- A toothed wheel that stands still at a robot arm's shoulder. As the link swings round it, its belt turns the elbow twice as far. It also holds the arm's end stops.
- Datum: shoulder axis; z 0 on the reducer's flange; 0° at one flange screw.
- Reducer: eight M3 screws from below on a 64 mm circle. Its 54 mm body stands up to z 11, its output to z 12.
- A 42 mm spindle turns inside.
- Belt: AT3, 16 mm wide, middle at z 23.75; the elbow wheel has 40 teeth. Peak pull 471 N, perhaps 920 N in hard braking.
- A separate sleeve of 78 mm outside diameter goes on below the teeth.
- Link: web at z 32.5. Its stop lug, radius 22 to 33 mm and 30° wide, reaches down to z 17.5 and swings 62° to each side of 180°. Urethane blocks, 12 mm high and 22 mm long, stop it with 1 kN.
- A 3 mm pin through the link sets the timing: radius 26 mm, at 10° for one arm and -40° for the other.
- 600 a year, two per robot.

Twice the elbow's 40 teeth makes 80, which are 76 mm across. The blank is turned from 6061-T6 on both sides and the teeth are hobbed, set from the timing holes.

The toothed rim is 16.5 mm wide for the 16 mm belt and ends 0.5 mm under the link's web. The hub below is 71.5 mm across, just inside the tooth roots, so the hob runs out freely and the sleeve can be pressed on afterwards.

A 54 mm bore, 13 mm deep, centres the wheel on the reducer. The bore above is 44 mm and clears the spindle by 1 mm. Eight M3 threads, 7 mm deep, hold it: 920 N at 38.2 mm is 35 N m, or 137 N across each screw.

A curved notch, open to the bore, reaches out to radius 34 mm and gives the lug 1 mm outside and below. Its round ends back the urethane blocks. About 2 mm of rim remain behind the teeth. Two timing holes let one part serve both arms.

The model, in FreeCAD:

```python
"""Shoulder pulley. Stands still on the reducer's flange, at its height in the lower link; the ends of its notch back the arm's bumpers. Here z 0 is the link's underside, 7.5 mm above the flange."""

import math
import FreeCAD as App
import Part
from FreeCAD import Vector

UP = Vector(0, 0, 1)
DOWN = Vector(0, 0, -1)
SIDES = (-1, 1)


def swung(x, y, angle):
    c, s = math.cos(math.radians(angle)), math.sin(math.radians(angle))
    return x * c - y * s, x * s + y * c


def bolt_circle(d, count, start=0):
    return [swung(d / 2, 0, start + 360 * k / count) for k in range(count)]


def level(points, z):
    return [Vector(x, y, z) for x, y in points]


PITCH = {2.5: 0.45, 3: 0.5, 4: 0.7, 5: 0.8, 6: 1}
EDGE = 0.5
SLIP = 0.02
ARM_SEAT = 506
SHOULDER_CLOCK = 70
LINK_Z = 520.5
SHOULDER_SPINDLE_D = 42
TIMING_D = 3
TIMING_R = 26
TIMING_DEPTH = 4
TIMING_POSE = 45
TIMING_ASIDE = -15
WEB_PIN = swung(TIMING_R, 0, TIMING_ASIDE)
ARM_NOTCH_R, ARM_NOTCH_W, ARM_NOTCH_ANGLE, ARM_NOTCH_Z = 27.5, 13, 110, 9
ARM_REDUCER = dict(flange=74, flange_t=7, bolts=64, count=8, body=54, depth=26, face=19, end=32.5, bore=14, shaft=18, output=45, out_bolts=34, out_screw=3, input=27, in_bolts=20.5)
SHOULDER_FOOT = ARM_SEAT + ARM_REDUCER["flange_t"] - LINK_Z  # the shoulder pulley's seat, in the lower link
BELT_PITCH = 3
BELT_LAND = 0.2
TOOTH_TIP = 1.5
TOOTH_H = 1.1
TOOTH_FLANK = 25
TOOTH_LEAN = math.tan(math.radians(TOOTH_FLANK))
TOOTH_ROOT = TOOTH_TIP + 2 * TOOTH_H * TOOTH_LEAN
GROOVE_D, TOOTH_ROUND = 2.04, 0.2  # a groove has the tooth's own flanks, and so no backlash
SHOULDER_TEETH = 80
WIDE_FACE = 16.5
WIDE_TOP = 24.5
HOB_MODULE, HOB_FLOORS = 0.9, {SHOULDER_TEETH: 1}  # their grooves go on under the belt's teeth, to floors so wide
WIDE_Z = WIDE_TOP - WIDE_FACE
SHOULDER_HUB = 71.5


def pitch_r(teeth):
    return teeth * BELT_PITCH / (2 * math.pi)


def tip_r(teeth):
    return pitch_r(teeth) - BELT_LAND


def groove_r(teeth):
    """The radius of the point in a groove that lies GROOVE_D / 2 from both its flanks."""
    apex = math.sqrt(tip_r(teeth) ** 2 - (TOOTH_ROOT / 2) ** 2) - TOOTH_ROOT / 2 / TOOTH_LEAN
    return apex + GROOVE_D / 2 / math.sin(math.radians(TOOTH_FLANK))


def drill(d, depth, mouths, way=DOWN):
    return [Part.makeCylinder(d / 2, depth, mouth, way) for mouth in mouths]


def tap(m, depth, mouths, way=DOWN):
    """A blind thread, with its core hole three pitches deeper."""
    return drill(m, depth, mouths, way) + drill(m - PITCH[m], depth + 3 * PITCH[m], mouths, way)


def bore(d, depth, mouths, way=DOWN):
    """A reamed or bored hole, with its lead-in."""
    lead_ins = [Part.makeCone(d / 2 + EDGE, d / 2, EDGE, mouth, way) for mouth in mouths]
    return drill(d, depth, mouths, way) + lead_ins


def layer(edges, z0, z1):
    face = Part.Face(Part.Wire(edges))
    return face.translated(Vector(0, 0, z0)).extrude(Vector(0, 0, z1 - z0))


def arc(a, b, c):
    return Part.Arc(a, b, c).toShape()


def arc_slot(r, start, sweep, width):
    def at(radius, angle):
        return Vector(*swung(radius, 0, angle), 0)

    middle, end = start + sweep / 2, start + sweep
    inner, outer = r - width / 2, r + width / 2
    return [
        arc(at(outer, start), at(outer, middle), at(outer, end)),
        arc(at(outer, end), at(r, end) + at(width / 2, end + 90), at(inner, end)),
        arc(at(inner, end), at(inner, middle), at(inner, start)),
        arc(at(inner, start), at(r, start) + at(width / 2, start - 90), at(outer, start)),
    ]


def toothed(teeth):
    """A pulley's rim: the edges of its grooves are rounded, so that the belt's teeth roll in."""
    tip, centre = tip_r(teeth), groove_r(teeth)
    floor, half = tip - 2.25 * HOB_MODULE, HOB_FLOORS[teeth] / 2
    flank = math.radians(TOOTH_FLANK)

    # the round's centre lies TOOTH_ROUND inside both the flank and the tip circle
    aside = GROOVE_D / 2 + TOOTH_ROUND
    along = math.sqrt((tip - TOOTH_ROUND) ** 2 - (aside - centre * math.sin(flank)) ** 2) - centre * math.cos(flank)
    cx, cy = swung(along, aside, TOOTH_FLANK)
    cx += centre
    mx, my = swung(TOOTH_ROUND, 0, (TOOTH_FLANK - 90 + math.degrees(math.atan2(cy, cx))) / 2)
    x, y = swung(0, GROOVE_D / 2, TOOTH_FLANK)
    x2, y2 = swung(along, GROOVE_D / 2, TOOTH_FLANK)
    scale = tip / (tip - TOOTH_ROUND)

    side = [(floor, half), (centre + x, y), (centre + x2, y2), (cx + mx, cy + my), (cx * scale, cy * scale)]
    outline = [(px, -py) for px, py in reversed(side)] + side
    outline += [swung(tip, 0, 180 / teeth), swung(*outline[0], 360 / teeth)]

    edges = []
    for k in range(teeth):
        p = level([swung(px, py, 360 * k / teeth) for px, py in outline], 0)
        edges.append(arc(p[0], p[1], p[2]))
        edges += [Part.makeLine(a, b) for a, b in zip(p[2:7], p[3:8])]
        edges.append(arc(p[7], p[8], p[9]))
        edges.append(arc(p[9], p[10], p[11]))
    return edges


def stop_notch():
    return arc_slot(ARM_NOTCH_R, 180 - ARM_NOTCH_ANGLE, 2 * ARM_NOTCH_ANGLE, ARM_NOTCH_W)


def flange_bolts(g):
    return bolt_circle(g["bolts"], g["count"])


foot = Vector(0, 0, SHOULDER_FOOT)
hub = Part.makeCylinder(SHOULDER_HUB / 2, WIDE_Z - SHOULDER_FOOT, foot)
hub = hub.makeChamfer(EDGE, [e for e in hub.Edges if abs(e.CenterOfMass.z - SHOULDER_FOOT) < 1e-6])
part = hub.fuse(layer(toothed(SHOULDER_TEETH), WIDE_Z, WIDE_TOP)).removeSplitter()

part = part.cut(Part.makeCylinder(SHOULDER_SPINDLE_D / 2 + 1, WIDE_TOP - SHOULDER_FOOT + 2, foot - UP))
part = part.cut(bore(ARM_REDUCER["body"], ARM_REDUCER["face"] - ARM_REDUCER["flange_t"] + 1, [foot], UP))
part = part.cut(layer(stop_notch(), ARM_NOTCH_Z, WIDE_TOP))
part = part.cut(bore(TIMING_D + SLIP, TIMING_DEPTH, level([swung(*WEB_PIN, s * (TIMING_POSE - SHOULDER_CLOCK)) for s in SIDES], WIDE_TOP)))
part = part.cut(tap(3, 7, level(flange_bolts(ARM_REDUCER), SHOULDER_FOOT), UP))

result = part.removeSplitter()
Part.show(result)
```
